The rod of an air cylinder drives a plate that runs on its own guide. The two are never exactly in line, so a spacer in the joint must let the rod float while its screw is tight.

Measured back from the plate's front face:
- The plate has a 10 mm counterbore, 6.3 deep, then a 7.4 mm hole to its back at 11.
- Behind it, a washer 10 across with a 5.3 mm bore lies on the rod's end.
- An M5 cap screw, head 8.5 × 5, passes through from the front into the rod at 2.5 N m. Its head must stay below the plate's face.

The rod must be free by at least 0.3 mm each way sideways, with 0.05 to 0.2 mm of play lengthwise. The return stroke pulls the plate with 211 N through this part. 1,500 a year.

The screw must clamp something solid other than the plate. I turn a flanged sleeve from stainless 303, which cuts well and needs no coating that would alter the float.

The web of the plate is 11 − 6.3 = 4.7 mm thick. The sleeve is 4.82 mm long under its flange, so the tightened joint keeps 0.12 mm of play. End and shoulder are cut in one chucking, since they set it.

A body of 6.7 mm in the 7.4 mm hole and a flange of 9.3 mm in the 10 mm counterbore both give 0.35 mm a side. The 1 mm flange leaves the screw head 0.18 mm below the face. On the return stroke it bears on 25 mm² of web, or 8.5 MPa.

The screw is the harder load: 2.5 / (0.2 × 0.005) = 2,500 N. On the 7.2 mm² where the chamfered end meets the washer, that is about 350 MPa. The bar must be cold drawn, and the end checked for setting.

The fillet under an M5 head can reach 5.7 mm across. On a sharp 5.2 mm bore the head would ride on the edge and the screw lose its tension as that edge gives. So the bore has a 0.3 mm × 45° chamfer at the flange's front face, which opens it to 5.8 mm. That leaves the head 8.8 mm² straight over the body, still more than the 7.2 mm² at the washer.

The part in CadQuery (millimetres):

```python
"""Coupling sleeve.

z = 0 is the flange's front face, under the screw head, and z runs back to the washer.
With the washer against the plate, it lies 5.18 mm behind the plate's front face.
"""

import cadquery as cq

LEAD_IN = 0.3
YOKE_T = 11
COUPLING_SINK = 6.3
SLEEVE_D, SLEEVE_BORE, SLEEVE_FLANGE_D, SLEEVE_FLANGE_T, SLEEVE_FLOAT = 6.7, 5.2, 9.3, 1, 0.12
SLEEVE_L = YOKE_T - COUPLING_SINK + SLEEVE_FLOAT


def turned(profile):
    """Revolves (radius, z) corners about z."""
    return cq.Workplane("XZ").polyline(profile).close().revolve(360, (0, 0), (0, 1))


def sleeve_profile():
    r, flange, end = SLEEVE_D / 2, SLEEVE_FLANGE_D / 2, SLEEVE_FLANGE_T + SLEEVE_L
    return [(flange, 0), (flange, SLEEVE_FLANGE_T), (r, SLEEVE_FLANGE_T), (r, end - LEAD_IN), (r - LEAD_IN, end)]


end = SLEEVE_FLANGE_T + SLEEVE_L
bore = SLEEVE_BORE / 2
sleeve = turned([
    *sleeve_profile(),
    (bore, end),
    (bore, LEAD_IN),
    (bore + LEAD_IN, 0),  # at the flange's front face, where the chamfer clears the fillet under the screw head
])

result = sleeve
```
